A side brush on a cleaning machine hangs on an arm that must slide down an upright post by its own weight, 40 N, acting up to 130 mm from the post. I need the sleeve between arm and post.

Heights are from the floor with the brush in its normal place. The arm is a 6 mm steel plate from 129 to 135, with a 34.2 mm hole, and the sleeve is welded into it. The post is 19.88 mm across. Two flanged polymer bushes run on it, each 24 outside and 20 long, with a flange 32 across and 2 thick. The arm travels 15 down and 35 up, and the post's bracket is at 298. Under the bracket the post has a collar, 38 across, that reaches down to 290, and at its foot a washer at 108. These two end the travel. A spring pulls sideways on the arm with about 45 N at 155, and holds it against a fixed stop pin. The spring's line is 80 mm from the post's axis, and the pin bears on the arm 57 mm from it. The spring is 150 mm long, and its far end is fixed at 155 too. Splash water reaches it. 200 a year.

The danger is that the arm jams on the post instead of sliding, and length works against that. The sleeve is 128 mm long, from 125 to 253, so the bushes' middles are 108 apart. The weight presses each bush with 40 × 130 / 108 = 48 N. At a friction of 0.2, as of plain acetal, the two would resist with 19 N and the spring would add 9. Together that is 28 N, less than the 40 N that drive the arm down. The 12 N left must also overcome the rubbing at the stop pin. The spring presses the arm on the pin with 45 × 80 / 57 = 63 N. Both are painted steel, and where the paint wears off they rub with 25 N at a friction of 0.4. That makes 53 N against 40, so with plain bushes and a bare pin the arm could stick while the brush is off the floor. The cure lies in the pieces round the sleeve, and is asked of their designers. None of these pieces has it yet, and until they all do, the arm can stick. The bushes are to be PTFE-lined ones of the same size, with a friction of at most 0.1, which resist with 14 N instead of 28. The stop pin is to get an acetal tube with a 2 mm wall, pressed on from 114 to 170, where the arm travels, and the arm's edge is to be cut back by 2 mm where it bears, so that the pin rubs with 13 N at a friction of 0.2. That makes 27 N and leaves 13 N. With the arm 15 down, the spring also pulls it up with 45 × 15 / 150 = 4.5 N, which leaves 8.5 N. The sliding is still to be tested. When the arm is raised by 35, the upper flange just meets the post's collar at 290, so the sleeve can't reach any higher.

It is turned from S235 tube, which welds to the arm without trouble, and bored 24 mm from both ends for the bushes' press fit. The outside is 34, which fits the arm's hole and backs the whole 32 mm flange. The 5 mm wall leaves metal for the weld. Small chamfers lead the bushes in, and paint covers the outside.

CAD program (OpenSCAD, mm):

```openscad
// Sweeper sleeve. z = 0 is its lower end, 125 above the floor.

$fn = 96;

sweep_sleeve_length = 128;
post_sleeve = [24, 34];  // the bore for the PTFE-lined bushes, and the outside

module sleeve(inside, outside, length) {
    rotate_extrude()
        polygon([
            [inside / 2 + 0.3, 0],
            [outside / 2, 0],
            [outside / 2, length],
            [inside / 2 + 0.3, length],
            [inside / 2, length - 0.3],
            [inside / 2, 0.3]
        ]);
}

sleeve(post_sleeve[0], post_sleeve[1], sweep_sleeve_length);
```
